Design the bracket that holds a ball-bearing drawer slide under a stove's wood store. There is one on each side of the drawer, 4,000 a year in all.

Measured from the bracket's front end and from the underside of the shield above it:
- The slide is 35 mm high, 12.7 mm thick and 350 mm long, and starts 2 mm back. It takes M4 screws from outside at 17 and 337 mm, on a line 21 mm below the shield.
- The drawer's side runs against the slide's inner face.
- The bracket's front end rests on a shoulder 42 mm below the shield. The rear panel is 403.9 mm back.
- Along its length the bracket is joined to the galvanised shield.

The full drawer weighs 15 kg. Pulled out by 255 mm, it presses the front screw of each side down with about 95 N and lifts the rear one with 21 N. Warm, dry air with wood dust.

A channel lying on its side wraps round the slide: the web takes the screws, the upper flange meets the shield and the lower one rests on the shoulder. So its height is 42 mm, which leaves 2 mm above and below the slide.

It is 1.5 mm galvanised DX51D, laser cut, bent and spot welded to the shield. The zinc matches the shield's and needs no paint.

The flanges are 12.5 mm wide over the web. They stop 1.7 mm short of the drawer's side, so nothing rubs. The length of 402 mm nearly fills the space to the rear panel.

The section modulus on edge is about 1,030 mm³. The open drawer bends it by roughly 88 × 17 = 1,500 N·mm, under 2 MPa, so stiffness is ample.

Two 4.5 mm holes lie on the web's centre line. The channel is symmetrical about that line, so turned over it fits the other side.

The model, in OpenSCAD:

```openscad
/*
Runner, drawn for the right side.

x runs outward from the web's outer face, y back from the middle of the length, z up from the web's centre line, 21 mm below the shield.
FRONT, TRACK_Y, TRACK_SCREWS and RUNNER_Y are measured back from the faces of the stove's front posts; the bracket's front end is at FRONT.
*/

$fn = 96;
eps = 0.01;

SHEET = 1.5;
CLIP_HOLE = 4.5;
BOTH = [-1, 1];
FRONT = 13;
RUNNER_H = 42;
RUNNER_W = 12.5;
RUNNER_L = 402;
TRACK_L = 350;
TRACK_SCREW = 160;
TRACK_Y = FRONT + 2 + TRACK_L / 2;
TRACK_SCREWS = [for (i = BOTH) TRACK_Y + i * TRACK_SCREW];
RUNNER_Y = FRONT + RUNNER_L / 2;

// Section of a bar from the runner's open side, with its two corners towards +x rounded.
module rounded(width, height, r) {
    translate([-RUNNER_W, 0])
        hull() {
            translate([0, -height / 2])
                square([width - r, height]);
            for (i = BOTH)
                translate([width - r, i * (height / 2 - r)])
                    circle(r);
        }
}

module channel() {
    rotate([90, 0, 0])
        linear_extrude(RUNNER_L, center = true)
            difference() {
                rounded(RUNNER_W, RUNNER_H, 2 * SHEET);
                translate([-eps, 0])
                    rounded(RUNNER_W - SHEET + eps, RUNNER_H - 2 * SHEET, SHEET);
            }
}

module holes() {
    for (y = TRACK_SCREWS)
        translate([0, y - RUNNER_Y, 0])
            rotate([0, 90, 0])
                cylinder(d = CLIP_HOLE, h = 2 * RUNNER_W, center = true);
}

module runner() {
    difference() {
        channel();
        holes();
    }
}

runner();
```
